- Closes the front of a hollow finger that floats in culture medium, and holds the end of its tendon.
- Datum: the square front end of the finger's tube, on its axis. The tube is 3.8 mm outside, 2.6 mm inside.
- Inside the tube, a floor with its top 0.5 mm below the axis parts two spaces. Above is air, which must stay in. Below is the tendon's flooded tunnel, from 0.9 to 1.3 mm below the axis.
- The tendon is a film 1 mm wide. It pulls up to 10 mN back into the tube.
- The tip touches and pushes light laboratory ware with less than 1 mN.
- Weight here acts at the finger's longest lever, against its floating open.
- It must come off again to change the tendon.
- Living muscle shares the medium, so no bare resin may meet it.
- 25 a year.

The tendon pulls the cap against the tube, so it needs no catch, only a seal that peels off. It is printed in resin, because the hollow and the thin spigot come in one piece without a tool. Bare resin can poison the muscle, so the print is washed, fully cured and then sealed all over with 2 µm of parylene C, before anything is bonded to it. The sizes leave that coat out.

Outside it is a half ball of 2 mm radius, which overlaps the tube by 0.1 mm all round and has no edge to snag what it pushes. Above the tendon it is hollowed to 1.3 mm radius, leaving a 0.7 mm shell. The finger's air runs on into that space, about 2 mm³, where lift has the longest lever.

Below, the rear face stays solid. It shuts the tunnel and gives the film a flat to be bonded to.

A web 0.4 mm thick and 2.3 mm wide reaches 1 mm into the tube, 0.15 mm above the floor. An upright fin on it stops 0.15 mm short of the bore's top, so the two centre the cap and leave the air path open.

The part in OpenSCAD (millimetres):

```openscad
// Fingertip cap.

$fn = 96;

WALL = 0.6;  // of the finger's tube
SLIP = 0.3;  // play of a printed seat, sliding or bonded
LEAD_IN = 0.3;
FINGER_D = 3.8;
BORE_D = FINGER_D - 2 * WALL;
GUIDE_Z = -0.9;
PARTITION = 0.4;  // thickness of the floor in the tube, and of the cap's web and fin
CELL_Z = GUIDE_Z + PARTITION;
CAP_D = 4;
SPIGOT_L = 1;

r = CAP_D / 2;
bore_r = BORE_D / 2;
spigot_r = (BORE_D - SLIP) / 2;
floor = CELL_Z + SLIP / 2;

module dome() {
    rotate([0, -90, 0])
        rotate_extrude()
            intersection() {
                circle(r);
                square(r);
            }
}

module air_cell() {
    intersection() {
        sphere(bore_r);
        translate([-r, -r, floor])
            cube(CAP_D);
    }
}

module web() {
    translate([0, 0, floor])
        linear_extrude(PARTITION)
            polygon([
                [-bore_r, -spigot_r],
                [SPIGOT_L - LEAD_IN, -spigot_r],
                [SPIGOT_L, LEAD_IN - spigot_r],
                [SPIGOT_L, spigot_r - LEAD_IN],
                [SPIGOT_L - LEAD_IN, spigot_r],
                [-bore_r, spigot_r]
            ]);
}

module fin() {
    rotate([90, 0, 0])
        linear_extrude(PARTITION, center = true)
            polygon([[0, 0], [SPIGOT_L, 0], [LEAD_IN, spigot_r], [0, spigot_r]]);
}

union() {
    // The air cell runs on into the dome. The face below it shuts the tunnel, and the tendon's end is bonded there
    difference() {
        dome();
        air_cell();
    }
    // A web across the hollow stands out as the spigot, and a fin on it centres the cap
    web();
    fin();
}
```
